This is the hand lever of a switch on a cabinet front; we make 20,000 a year. It is the outer body round a 4 mm steel core that takes the bending. The core is 18 mm wide along the shank and reaches 106 mm from the pivot.

All sizes start at the pivot, a 5.9 mm pin. A second pin, 6 mm, works a link 28 mm from the pivot, 74° ahead of the lever's long axis as it swings down. The link's legs and the base's cheeks leave 14 mm of width, and the base is hollow to 41 mm radius. Inside it, fixed ledges lie in a plane 12 mm behind the pivot, one above and one below, from 20 mm outward. The lever must stop on them 20° forward of upright, and again after swinging 89° down.

A hand may pull with 180 N, 175 mm from the pivot. It should be comfortable to hold.

Glass-filled polyamide moulded round the steel gives the hand a warm, insulating surface and leaves the bending and both pins to the core. Pins in the mould can hold the core by its holes.

At the root the lever is 12 mm thick, 4 mm of plastic on each face of the core, and so has 1 mm of play on each side in its 14 mm space. A sector of 39 mm radius surrounds the pivot. Two flats on it, 12 mm from the pivot and 89° apart, meet the ledges.

Beyond the 24 mm shank the grip widens to 38 mm and thickens to 18 mm, with a rounded end 194 mm from the pivot. Both faces are recessed to a 4 mm web inside a 3.5 mm rim, which avoids a thick mass that would sink. Just past the core, this section sees only about 13 MPa at 180 N.

The model, in FreeCAD:

```python
"""Lever."""

from math import acos, asin, atan, atan2, cos, degrees, radians, sin, tan

import FreeCAD as App
import Part
from FreeCAD import Vector

DEEP_DRAFT = 1
ROTOR_TURN = 70
CRANK_R = 30
CRANK_ON = 178
PIVOT = Vector(-72, 245, 0)
PIN_HOLE = 6.1
LEVER_ON, LEVER_L, LEVER_W, LEVER_T, LEVER_WALL = 110, 175, 24, 12, 4
GRIP_AT, GRIP_W, GRIP_T, GRIP_RIM = 104, 38, 18, 3.5
LEVER_HOLES, LEVER_HOLE, LEVER_MARK = (56, 118), 5, 88
SECTOR_R = 39
THROW, THROW_ON, STOP_AT = 28, 184, 12  # link pin and stops inside the cheeks


def polar(radius, angle):
    return Vector(radius * cos(radians(angle)), radius * sin(radians(angle)), 0)


def bearing(vector):
    return degrees(atan2(vector.y, vector.x)) % 360


CRANK_PIN, LINK_PIN = polar(CRANK_R, CRANK_ON), PIVOT + polar(THROW, THROW_ON)
COUPLER = LINK_PIN - CRANK_PIN
SPAN = polar(CRANK_R, CRANK_ON + ROTOR_TURN) - PIVOT
LEVER_TURN = bearing(SPAN) - THROW_ON - degrees(acos((SPAN.Length**2 + THROW**2 - COUPLER.Length**2) / (2 * SPAN.Length * THROW)))


def arc(x, y, radius, start, end):
    """Start, middle and end of an arc about (x, y)."""
    return [Vector(x, y, 0) + polar(radius, angle) for angle in (start, (start + end) / 2, end)]


def outline(*pieces):
    """A closed wire through arcs and [points], joined by straight lines."""
    edges = []
    for piece, following in zip(pieces, pieces[1:] + pieces[:1]):
        if piece[0].distanceToPoint(piece[-1]) > 1e-6:
            edges.append(Part.Arc(*piece).toShape())
        if piece[-1].distanceToPoint(following[0]) > 1e-6:
            edges.append(Part.makeLine(piece[-1], following[0]))
    return Part.Wire(edges)


def lever_root(end, inset=0):
    """Shank and sector, along x. The sector's flanks meet the base's ledges at ON and at OFF.

    The pieces in end close the shank; inset moves the whole outline inward.
    """
    on, off = -LEVER_ON, 360 - LEVER_ON - LEVER_TURN
    flank = degrees(acos((STOP_AT - 3) / (SECTOR_R - 3)))
    neck = degrees(asin((LEVER_W / 2 + 3) / (SECTOR_R + 3)))
    low, high = polar(SECTOR_R - 3, on + flank), polar(SECTOR_R - 3, off - flank)
    root = polar(SECTOR_R + 3, neck)
    return outline(
        [polar((STOP_AT - inset) / cos(radians(LEVER_TURN / 2)), off + LEVER_TURN / 2)],
        arc(low.x, low.y, 3 - inset, on, on + flank),
        arc(0, 0, SECTOR_R - inset, on + flank, -neck),
        arc(root.x, -root.y, 3 + inset, 180 - neck, 90),
        *end,
        arc(root.x, root.y, 3 + inset, -90, neck - 180),
        arc(0, 0, SECTOR_R - inset, neck, off - flank),
        arc(high.x, high.y, 3 - inset, off - flank, off),
    )


def lever_holes():
    pin = polar(THROW, THROW_ON - LEVER_ON)
    holes = [Part.makeCylinder(PIN_HOLE / 2, GRIP_T, at) for at in (Vector(0, 0, 0), pin)]
    holes += [Part.makeCylinder(LEVER_HOLE / 2, GRIP_T, Vector(at, 0, 0)) for at in LEVER_HOLES]
    return holes


def make_lever_core():
    """The steel inside the lever, which carries both pins"""
    end = [[Vector(GRIP_AT + 5 - 3, way * (LEVER_W / 2 - 3), 0)] for way in (-1, 1)]
    thickness = LEVER_T - 2 * LEVER_WALL
    face = Part.Face(lever_root(end, 3)).translated(Vector(0, 0, -thickness / 2))
    return face.extrude(Vector(0, 0, thickness))


flare = Vector(GRIP_AT - LEVER_L, LEVER_W / 2, 0)
tangent = bearing(flare) - degrees(acos(GRIP_W / 2 / flare.Length))


def plan(inset):
    """Root and grip, blended where the grip flares out"""
    x, y = GRIP_AT - 100 * tan(radians(tangent - 90) / 2), LEVER_W / 2 + 100
    end = [
        arc(x, -y, 100 + inset, 90, 180 - tangent),
        arc(LEVER_L, 0, GRIP_W / 2 - inset, -tangent, tangent),
        arc(x, y, 100 + inset, tangent - 180, -90),
    ]
    return lever_root(end, inset)


def recess(inset):
    """The grip inside its rim"""
    x = GRIP_AT + GRIP_RIM + 2
    y = (GRIP_W / 2 - GRIP_RIM - 2 - (x - LEVER_L) * cos(radians(tangent))) / sin(radians(tangent))
    return outline(
        arc(LEVER_L, 0, GRIP_W / 2 - GRIP_RIM - inset, -tangent, tangent),
        arc(x, y, 2 - inset, tangent, 180),
        arc(x, -y, 2 - inset, 180, 360 - tangent),
    )


def drafted(profile, z, height, draft):
    """A solid from z that narrows along its height"""
    start = profile(0).translated(Vector(0, 0, z))
    end = profile(abs(height) * tan(radians(draft))).translated(Vector(0, 0, z + height))
    return Part.makeLoft([start, end], True, True)


part = drafted(plan, 0, GRIP_T, DEEP_DRAFT)

# the grip thickens toward its tip
tip = LEVER_L + GRIP_W / 2 + 1
rise = degrees(atan((GRIP_T - LEVER_T) / 2 / (tip - GRIP_AT)))
side = outline(
    [Vector(-SECTOR_R, 0, 0)],
    [Vector(tip, 0, 0)],
    [Vector(tip, GRIP_T / 2, 0)],
    arc(GRIP_AT - 100 * tan(radians(rise / 2)), LEVER_T / 2 + 100, 100, rise - 90, -90),
    [Vector(-SECTOR_R, LEVER_T / 2, 0)],
)
side = Part.Face(side).rotated(Vector(0, 0, 0), Vector(1, 0, 0), 90)
side = side.translated(Vector(0, -2 * SECTOR_R, 0))
part = part.common(side.extrude(Vector(0, 4 * SECTOR_R, 0)))

# the rim of the top, without the lines that cross it at the bend
rim = [e for e in part.Edges if e.BoundBox.ZMin > 1 and e.BoundBox.XLength > 0.1]
part = part.makeFillet(0.8, rim)

part = part.cut(drafted(recess, GRIP_T / 2, (LEVER_WALL - GRIP_T) / 2, 2 * DEEP_DRAFT))
part = part.cut(lever_holes())
part = part.fuse(part.mirror(Vector(0, 0, 0), Vector(0, 0, 1))).removeSplitter()

# a shallow round mark on each edge
marks = [Part.makeCylinder(1.5, 0.4, Vector(LEVER_MARK, way * LEVER_W / 2 - 0.2, 0), Vector(0, 1, 0)) for way in (-1, 1)]
part = part.cut(marks)
part = part.cut(make_lever_core())

result = part
Part.show(result)
```
